Lower body of a solar vibrating toy insect; it carries everything else. Datum: nose y = 0, wing underside z = 0, x sideways, mm.

- Back shell: meets at z = 0, drooping 6° ahead of y 10.3. Hexagon pins, 1.3 across corners, at y 6.2 and 37.1, reach z −2.7 and −2.3.
- Motor: can 4 x 11, y 12.6 to 23.6, axis z −3.6. Its weight sweeps radius 2 from y 24.7 to 28 and must be visible from below.
- Six 0.6 wire legs: upright roots at x ±5.5, y 12.6 and 19.7, and x ±5.15, y 26.8. They leave at z −5.6, −5.2, −4.9, heading 33°, 74°, 156° from ahead and rising 2°, 9°, 4°.
- Two 0.4 wire feelers: x ±1.2, z −1.9, hooked outward 2.8 at y 5.2, falling 7°; shell tongues, 0.8 wide at the tip and 0.9 at the seam, cover them.
- Loads: motor 0.21 N; 20 N pull on any wire.
- Straight-opening tool, no slides. 500,000 a year, used dry.

The number wanted and the many small seats call for injection-moulded ABS, with a general wall of 1.2 mm.

The motor needs hooks over it, yet the tool has no slides. Four clip fingers therefore stand at the outer edges of four windows, through which blades of the cavity form their undersides. Shut-off faces have 3° of draft. The barbs overlap the can by 0.3 mm. Three saddles lie under it; the middle one has 0.05 mm for glue. A rib stops its front end.

A 5.1 x 3 mm window shows the weight.

Each leg gets a boss with a 0.66 mm through hole. A slot below sets its heading, and a bay in the rim above takes the wire's end, clinched over by 2.4 mm to resist the pull.

The feelers lie in grooves about 0.39 mm wide, so they wedge at their angle.

The pins enter round 1.2 mm sockets: only the hexagon's corners crush, which spares the bosses. The rear socket opens below as the tail hole.

CAD program (FreeCAD, mm):

```python
"""Belly housing."""

import FreeCAD as App
import Part
from FreeCAD import Vector
from math import cos, hypot, radians, sin, sqrt, tan

LENGTH = 42
WALL = 1.2
DRAFT = 2
CORE_DRAFT = 0.6  # on bosses and core pins
SHUT_DRAFT = 3  # on blades, and wherever one half of a mould slides onto the other
NECK = 10.3  # the seam droops from here to the nose
DROOP = 6
OVERRUN = 0.5  # bodies run this far past the seam before it trims them
THORAX = [(0, 11), (3, 11), (5.4, 10.8), (6.8, 10), (7.5, 8.4), (7.1, 6.7), (6.1, 5), (5.2, 3.8), (4.4, 3.4), (2.4, 3.3), (0, 3.3)]
THORAX_BOWL = (7.9, 0.72, 0.42, -4.4)
THORAX_ROOM = [(0, 9.7), (3, 9.7), (5, 9.6), (5.9, 9.2), (6.3, 8.4), (6, 7.3), (5, 5.8), (4.2, 4.8), (3.3, 4.5), (2, 4.4), (0, 4.4)]
THORAX_ROOM_BOWL = (7.9, 0.76, 0.45, THORAX_BOWL[3] + WALL)
THORAX_ROOM_FRONT = 6.6  # the antennae's hooks lie ahead of it
HEAD = [(0, 4), (2.2, 4), (3.6, 3.8), (4.3, 3), (3.8, 1.8), (2.6, 0.7), (1.3, 0.2), (0, 0)]
HEAD_BOWL = (2.2, 0.15, 0.25, -2.9)
THROAT_Y, THROAT_W, THROAT_L, THROAT_DEPTH = 3.6, 6.6, 0.8, 2.1  # blends the crease behind the head, and walls in the antennae's grooves
ROUND_SEAM, ROUND_TOP, ROUND_STEPS = 8, 84, 14  # sides follow an ellipse between these angles
TROUGH = [(6, 5.5, 9), (11, 5.5, 8.6), (16, 5.5, 8.2), (21, 5.45, 7.9), (26, 5.25, 7.55), (30, 4.7, 7.2), (33, 3.9, 6.6),
          (35, 3.1, 5.8), (36.5, 2.3, 4.8), (37.6, 1.55, 3.5), (38.3, 0.9, 2.1), (38.6, 0.45, 1)]
TROUGH_DRAFT, TROUGH_STEPS = 3, 24
TROUGH_FRONT = 6.5
TROUGH_EDGE = 0.4
ROOM_ROWS = 8  # the hollow ends at this row, ahead of the tail socket
CHIN_Y, CHIN_R, CHIN_DEPTH = 8, 2.5, 5.2  # low pad ahead of the trough
CLIP_YS, WINDOW_Z = (15.5, 20.5), -7.5
WINDOW_X, WINDOW_W, WINDOW_L = 2, 2.2, 1.7
BIG_WINDOW_Y, BIG_WINDOW_W, BIG_WINDOW_L = 25.6, 5.1, 3
BIG_WINDOW_TOP = -5  # its blade ends just inside the wall
PIN_YS = (6.2, 37.1)
PIN_D, PIN_PRESS = 1.3, 0.1  # across the corners
PIN_ENDS = (-2.7, -2.3)
PIN_BOSS_D = 2.9
TAIL_HOLE_D, TAIL_HOLE_TOP = 1.8, -2
LEAD_IN = 0.3
ROOM_R = 0.5
LEGS = {"front": (5.5, 12.6, 5.8, 33, 6.2, 2, 2.5, 9),
        "middle": (5.5, 19.7, 5.4, 74, 7.6, 9, 2.4, 10),
        "rear": (5.15, 26.8, 5.1, 156, 11.5, 4, 2.2, 0)}
LEG_D = 0.6
LEG_BEND = 1.2
LEG_SINK = 0.2  # the thigh starts this far inside the boss's end
CLINCH_L, BAY_Z = 2.4, -0.85  # the bay leaves room for springback under the back shell
SOCKET_TOP = BAY_Z + LEG_D / 2 - LEG_BEND
LEG_SOCKET_D, SLOT_W = 0.66, 0.8  # room for paint and glue
BOSS_R = 1.5
ANTENNA_D = 0.4
ANTENNA_HANG = 7
ANTENNA_X, ANTENNA_Z = 1.2, -1.9
ANTENNA_SEAT, HOOK_L, HOOK_BEND = 5.2, 2.8, 0.8
GROOVE_W = ANTENNA_D - 0.02
TRENCH_W = 0.95
TRENCH_FRONT, TRENCH_FLOOR = 1.5, 0.1  # its floor is measured from the wire's axis
MOUTH_W = 0.7
SIDES = {1: "left", -1: "right"}
MOTOR_Y, MOTOR_Z = 23.6, -3.6
CAN_D = 4
CAN_L = 11
SADDLE_YS, SADDLE_W, SADDLE_TOP = (13.1, 18, 22.6), 5.2, MOTOR_Z - 0.8
RIB_T, STOP_TOP = 1, MOTOR_Z - 0.6
GLUE_GAP = 0.05  # in the middle saddle; the outer two carry the can
CLIP_BARB, CLIP_GRIP, CLIP_LEAN = 0.3, 0.08, 14
CLIP_ZS, CLIP_TS = (-6, -5), (1, 0.95, 0.95)  # heights of root and knee, thicknesses there and at the barb
CLIP_NOSE, CLIP_RAMP = 0.8, 26  # the lead-in's height and angle
DEEP = 10  # cuts start this far under the seam


def seam_z(y):
    return min(y - NECK, 0) * tan(radians(DROOP))


def prism(points, way):
    """The polygon through those points, extruded."""
    return Part.Face(Part.makePolygon(points + points[:1])).extrude(way)


def split(shape, origin, normal):
    """What lies on the side of a plane that its normal points to."""
    far = 2 * LENGTH
    half = Part.makeBox(2 * far, 2 * far, far, Vector(-far, -far, 0))
    half.Placement = App.Placement(origin, App.Rotation(Vector(0, 0, 1), normal))
    return shape.common(half)


def rounded_outline(points, radius, z):
    """The outline at that distance round a line or a convex polygon, whose corners run anticlockwise."""
    points, edges = [p + Vector(0, 0, z) for p in points], []
    for a, b, c in zip(points, points[1:] + points[:1], points[2:] + points[:2]):
        way, turn = (b - a).normalize(), (c - b).normalize()
        start, end = Vector(way.y, -way.x, 0) * radius, Vector(turn.y, -turn.x, 0) * radius
        middle = (way - turn).normalize() * radius
        edges.append(Part.LineSegment(a + start, b + start).toShape())
        edges.append(Part.Arc(b + start, b + middle, b + end).toShape())
    return Part.Wire(edges)


def rounded_prism(points, radius, z, end, taper):
    """A prism on a rounded outline, from z to end; it narrows at the taper."""
    end_radius = radius - abs(end - z) * tan(radians(taper))
    return Part.makeLoft([rounded_outline(points, radius, z), rounded_outline(points, end_radius, end)], True, True)


def round_pin(radius, x, y, top, bottom, taper):
    """An upright pin with that radius at its top; it narrows downward at the taper."""
    height = top - bottom
    return Part.makeCone(radius, radius - height * tan(radians(taper)), height, Vector(x, y, top), Vector(0, 0, -1))


def mirrored(shape):
    return shape.mirror(Vector(0, 0, 0), Vector(1, 0, 0))


def under_seam():
    """All that lies on the belly's side of the seam."""
    nose, far = -OVERRUN, 2 * LENGTH
    outline = [(-far, -far), (far, -far), (far, 0), (NECK, 0), (nose, seam_z(nose)), (-far, seam_z(nose))]
    return prism([Vector(-far, y, z) for y, z in outline], Vector(2 * far, 0, 0))


def rounded_body(half, crown):
    """A pebble shape: the outline at the seam draws in to a flat crown below it."""
    middle, across, along, height = crown
    outline = half + [(-x, y) for x, y in half[-2:0:-1]]
    ring, run = outline + outline[:1], [0.0]
    for a, b in zip(ring, ring[1:]):
        run.append(run[-1] + hypot(b[0] - a[0], b[1] - a[1]))
    lean, seam, top = tan(radians(DROOP)), radians(ROUND_SEAM), radians(ROUND_TOP)
    sections = []
    for step in range(ROUND_STEPS + 1):
        turn, points = top * step / ROUND_STEPS, []
        rise, way = (sin(turn) - sin(seam)) / (sin(top) - sin(seam)), (cos(seam) - cos(turn)) / (cos(seam) - cos(top))
        for x, y in outline:
            x, y = x * (1 - way * (1 - across)), middle + (y - middle) * (1 - way * (1 - along))
            points.append(Vector(x, y, rise * height + (y - NECK) * lean))
        curve = Part.BSplineCurve()
        curve.interpolate(Points=points, PeriodicFlag=True, Parameters=run)
        sections.append(Part.Wire([curve.toShape()]))
    return Part.makeLoft(sections, True, False, False, 8)


def trough_body(rows, front):
    """The boat-shaped trough through its rows, with a flat front that leans back at the draft."""
    draft, fair = radians(TROUGH_DRAFT), Part.BSplineCurve()
    fair.interpolate([Vector(*row) for row in rows])
    sections = []
    for y, half, depth in fair.toShape().discretize(Number=TROUGH_STEPS + 1):
        radius = (half - depth * tan(draft)) * cos(draft) / (1 - sin(draft))
        x, z, rim = radius * cos(draft), radius - depth - radius * sin(draft), half + OVERRUN * tan(draft)
        arc = Part.Arc(Vector(-x, y, z), Vector(0, y, -depth), Vector(x, y, z)).toShape()
        sides = Part.makePolygon([Vector(x, y, z), Vector(rim, y, OVERRUN), Vector(-rim, y, OVERRUN), Vector(-x, y, z)])
        sections.append(Part.Wire([arc] + sides.Edges))
    trough = Part.makeLoft(sections, True, False, False, 8)
    return split(trough, Vector(0, front, 0), Vector(0, cos(draft), sin(draft)))


def edges_below_rim(face):
    return sorted(face.Edges, key=lambda e: e.CenterOfMass.z)[:-1]


def leg_place(leg, side):
    """Where a leg's root meets its thigh; x points along the leg. side: 1 left, -1 right."""
    x, y, depth, heading = LEGS[leg][:4]
    return App.Placement(Vector(side * x, y, LEG_SINK - depth), App.Rotation(Vector(0, 0, 1), side * heading - 90))


def blade(profile, width, height):
    """An upright plate with that profile (x, z) and that width at that height, narrowing upward."""
    draft = radians(SHUT_DRAFT)
    plate = prism([Vector(x, -width, z) for x, z in profile], Vector(0, 2 * width, 0))
    for side in SIDES:
        plate = split(plate, Vector(0, side * width / 2, height), Vector(0, -side * cos(draft), -sin(draft)))
    return plate


def hook_outline(half, front, z):
    """The outline at that distance round an antenna's root and hook."""
    x, y, end = ANTENNA_X + HOOK_BEND, ANTENNA_SEAT - HOOK_BEND, ANTENNA_X + HOOK_L
    outer, inner = (HOOK_BEND + half) / sqrt(2), (HOOK_BEND - half) / sqrt(2)

    def line(a, b):
        return Part.LineSegment(Vector(*a, z), Vector(*b, z)).toShape()

    def arc(a, b, c):
        return Part.Arc(Vector(*a, z), Vector(*b, z), Vector(*c, z)).toShape()

    left, right = ANTENNA_X - half, ANTENNA_X + half
    back, fore = ANTENNA_SEAT + half, ANTENNA_SEAT - half
    return Part.Wire([
        line((left, front), (left, y)),
        arc((left, y), (x - outer, y + outer), (x, back)),
        line((x, back), (end, back)),
        arc((end, back), (end + half, ANTENNA_SEAT), (end, fore)),
        line((end, fore), (x, fore)),
        arc((x, fore), (x - inner, y + inner), (right, y)),
        line((right, y), (right, front)),
        arc((right, front), (ANTENNA_X, front - half), (left, front)),
    ])


def hook_track(width, front, floor, draft):
    """An upright strip along each antenna's root and hook, from the station front. Its floor lies that far over the wire's axis."""
    low = ANTENNA_Z - ANTENNA_D / 2
    growth = (OVERRUN - low) * tan(radians(draft))
    track = Part.makeLoft([hook_outline(width / 2, front, low - OVERRUN), hook_outline(width / 2 + growth, front, 0)], True, True)
    up = Vector(sin(radians(ANTENNA_HANG)), 0, cos(radians(ANTENNA_HANG)))
    track = split(track, Vector(ANTENNA_X, ANTENNA_SEAT, ANTENNA_Z) + up * floor, up)
    return track.fuse(mirrored(track))


def belly_skin():
    """Trough, thorax, head, throat, chin pad and the six leg bosses, still solid."""
    skin = trough_body(TROUGH, TROUGH_FRONT)
    front = min(skin.Faces, key=lambda f: f.CenterOfMass.y)
    skin = skin.makeFillet(TROUGH_EDGE, edges_below_rim(front))
    skin = skin.fuse(rounded_body(THORAX, THORAX_BOWL))
    skin = skin.fuse(rounded_body(HEAD, HEAD_BOWL))
    middle = Vector(0, THROAT_Y - THROAT_L / 2, seam_z(THROAT_Y))
    throat = Part.Ellipse(middle + Vector(THROAT_W / 2, 0, 0), middle + Vector(0, 0, THROAT_DEPTH), middle)
    skin = skin.fuse(Part.Face(Part.Wire([throat.toShape()])).extrude(Vector(0, THROAT_L, 0)))
    skin = skin.fuse(round_pin(CHIN_R, 0, CHIN_Y, -WALL, -CHIN_DEPTH, DRAFT))
    for x, y, depth, *_ in LEGS.values():
        skin = skin.fuse(rounded_prism([Vector(-x, y, 0), Vector(x, y, 0)], BOSS_R, OVERRUN / 2, -depth, CORE_DRAFT))
    return skin


def clip_line():
    """Foot, root, knee and barb of a clip finger's inner face, unbent. From the knee up it leans over the can."""
    (root_z, knee_z), lean, barb_x = CLIP_ZS, radians(CLIP_LEAN), CAN_D / 2 - CLIP_BARB
    barb_z = MOTOR_Z + (CAN_D / 2 - CLIP_GRIP - barb_x * cos(lean)) / sin(lean)
    wall = [(WINDOW_X + WINDOW_W / 2 - (z - WINDOW_Z) * tan(radians(SHUT_DRAFT)), z) for z in (-DEEP, root_z)]
    return [*wall, (barb_x + (barb_z - knee_z) * tan(lean), knee_z), (barb_x, barb_z)]


def clip_places():
    return [App.Placement(Vector(0, y, 0), App.Rotation(Vector(0, 0, 1), turn)) for y in CLIP_YS for turn in (0, 180)]


def motor_cradle():
    """Three saddles, an end stop and four clip fingers."""
    face = clip_line()
    root, knee, barb = [(x + thick, z) for (x, z), thick in zip(face[1:], CLIP_TS)]
    nose = [(x + CLIP_NOSE * tan(radians(lean)), barb[1] + CLIP_NOSE) for x, lean in ((barb[0], -DRAFT), (face[-1][0], CLIP_RAMP))]
    ribs = []
    for y, top in [*((y, SADDLE_TOP) for y in SADDLE_YS), (MOTOR_Y - CAN_L - RIB_T / 2, STOP_TOP)]:
        sections = []
        for z in (top, -DEEP):
            growth = (top - z) * tan(radians(CORE_DRAFT))
            x, half = SADDLE_W / 2 + growth, RIB_T / 2 + growth
            corners = [Vector(-x, y - half, z), Vector(x, y - half, z), Vector(x, y + half, z), Vector(-x, y + half, z)]
            sections.append(Part.makePolygon(corners + corners[:1]))
        ribs.append(Part.makeLoft(sections, True, True))
    cradle = ribs[0].multiFuse(ribs[1:])
    for end, length, gap in ((MOTOR_Y, CAN_L, 0), (SADDLE_YS[1] + RIB_T, 2 * RIB_T, GLUE_GAP)):
        cradle = cradle.cut(Part.makeCylinder(CAN_D / 2 + gap, length, Vector(0, end, MOTOR_Z), Vector(0, -1, 0)))
    finger = blade([(root[0], -DEEP), root, knee, barb, *nose, *face[::-1]], WINDOW_L, WINDOW_Z)
    return cradle.multiFuse([finger.transformed(place.toMatrix()) for place in clip_places()])


def thorax_room():
    room = rounded_body(THORAX_ROOM, THORAX_ROOM_BOWL)
    return split(room, Vector(0, THORAX_ROOM_FRONT, 0), Vector(0, 1, tan(radians(DRAFT))))


def clinch_bay(leg):
    """A step in the left rim, open to the hollow, whose floor rounds off into the leg's socket: the leg's end is bent over it."""
    x, y, _, heading = LEGS[leg][:4]
    root, inward = Vector(x, y, 0), Vector(-2 * WALL, 0, 0)
    along = App.Rotation(Vector(0, 0, 1), heading).multVec(Vector(0, CLINCH_L, 0))
    corners = [root, root + along, root + along + inward, root + inward]
    if along.y < 0:
        corners.reverse()  # keeps them anticlockwise
    bay = rounded_prism(corners, LEG_SOCKET_D / 2, SOCKET_TOP, OVERRUN, -CORE_DRAFT)
    radius = BAY_Z - SOCKET_TOP
    ends = [Vector(LEG_D / 2 + radius, 0, 0), Vector(LEG_D / 2 + 3 * CLINCH_L - radius, 0, 0)]
    step = Part.Face(rounded_outline(ends, radius, -3 * WALL)).extrude(Vector(0, 0, 6 * WALL))
    turn = App.Rotation(Vector(0, 0, 1), heading + 90) * App.Rotation(Vector(1, 0, 0), 90)
    return bay.cut(step.transformed(App.Placement(Vector(x, y, SOCKET_TOP), turn).toMatrix()))


def belly_room():
    """The hollow of trough and thorax, round the cradle and the front pin's boss; the pins' sockets, the legs' bays and the antennae's trenches."""
    rows = []
    for before, (y, half, depth), after in zip(TROUGH[:1] + TROUGH, TROUGH[:ROOM_ROWS], TROUGH[1:]):
        step = after[0] - before[0]
        rows.append((y, half - WALL * hypot(1, (after[1] - before[1]) / step), depth - WALL * hypot(1, (after[2] - before[2]) / step)))
    socket_r = (PIN_D - PIN_PRESS) / 2
    room = trough_body(rows, TROUGH_FRONT + WALL)
    room = split(room, Vector(0, rows[-1][0], OVERRUN + WALL), Vector(0, -1, tan(radians(DRAFT))))
    ends = sorted(room.Faces, key=lambda f: f.CenterOfMass.y)
    room = room.makeFillet(ROOM_R, edges_below_rim(ends[0]) + edges_below_rim(ends[-1]))
    room = room.fuse(thorax_room())
    room = room.cut(motor_cradle())
    room = room.cut(round_pin(PIN_BOSS_D / 2, 0, PIN_YS[0], OVERRUN, THORAX_BOWL[3], -CORE_DRAFT))
    for y, floor in zip(PIN_YS, (PIN_ENDS[0] - LEAD_IN, TAIL_HOLE_TOP)):
        room = room.fuse(Part.makeCylinder(socket_r, OVERRUN - floor, Vector(0, y, floor)))
        room = room.fuse(Part.makeCone(socket_r - LEAD_IN, socket_r + 2 * LEAD_IN, 3 * LEAD_IN, Vector(0, y, seam_z(y) - 2 * LEAD_IN)))
    for leg in LEGS:
        bay = clinch_bay(leg)
        room = room.fuse(bay)
        room = room.fuse(mirrored(bay))
    room = room.fuse(hook_track(TRENCH_W, TRENCH_FRONT, TRENCH_FLOOR, DRAFT))
    return room.fuse(hook_track(GROOVE_W, TRENCH_FRONT, -ANTENNA_D / 2, CORE_DRAFT))


def belly_openings():
    """Windows, tail hole, leg sockets and their slots: all open from below."""
    face, slope = clip_line(), tan(radians(SHUT_DRAFT))
    inner = [(WINDOW_X - WINDOW_W / 2 + (z - WINDOW_Z) * slope, z) for z in (face[-1][1], -DEEP)]
    big = [(BIG_WINDOW_W / 2 - (z - WINDOW_Z) * slope, z) for z in (-DEEP, BIG_WINDOW_TOP)]
    window, big_window = blade(face + inner, WINDOW_L, WINDOW_Z), blade(big + [(-x, z) for x, z in big[::-1]], BIG_WINDOW_L, WINDOW_Z)
    openings = [window.transformed(place.toMatrix()) for place in clip_places()]
    openings.append(big_window.translated(Vector(0, BIG_WINDOW_Y, 0)))
    openings.append(round_pin(TAIL_HOLE_D / 2, 0, PIN_YS[1], TAIL_HOLE_TOP, -DEEP, -CORE_DRAFT))
    for leg, (x, y, depth, _, _, rise, *_) in LEGS.items():
        floor, reach, under = LEG_D / 2 / cos(radians(rise)), BOSS_R + LEG_D, -LEG_D
        slot = blade([(-(floor + LEG_BEND - under) * slope, under), (reach, under), (reach, floor + reach * tan(radians(rise))),
                      (LEG_BEND, floor + LEG_BEND * tan(radians(rise))), (0, floor + LEG_BEND)], SLOT_W, -LEG_SINK)
        for side in SIDES:
            openings.append(round_pin(LEG_SOCKET_D / 2, side * x, y, SOCKET_TOP, under - depth, -CORE_DRAFT))
            openings.append(slot.transformed(leg_place(leg, side).toMatrix()))
    return openings[0].multiFuse(openings[1:])


def antenna_mouths():
    """Two round-bottomed notches under the head's seam, where the antennae come out."""
    radius, rim = MOUTH_W / 2, MOUTH_W / 2 - ANTENNA_Z * tan(radians(SHUT_DRAFT))
    x, y, z = ANTENNA_X, TRENCH_FRONT, ANTENNA_Z
    arc = Part.Arc(Vector(x - radius, y, z), Vector(x, y, z - radius), Vector(x + radius, y, z)).toShape()
    sides = Part.makePolygon([Vector(x + radius, y, z), Vector(x + rim, y, 0), Vector(x - rim, y, 0), Vector(x - radius, y, z)])
    mouth = Part.Face(Part.Wire([arc] + sides.Edges)).extrude(Vector(0, -TRENCH_FRONT - OVERRUN, 0))
    return mouth.fuse(mirrored(mouth))


belly = belly_skin().common(under_seam())
belly = belly.cut(belly_room())
belly = belly.cut(belly_openings())
belly = belly.cut(antenna_mouths())

result = belly.removeSplitter()
Part.show(result)
```
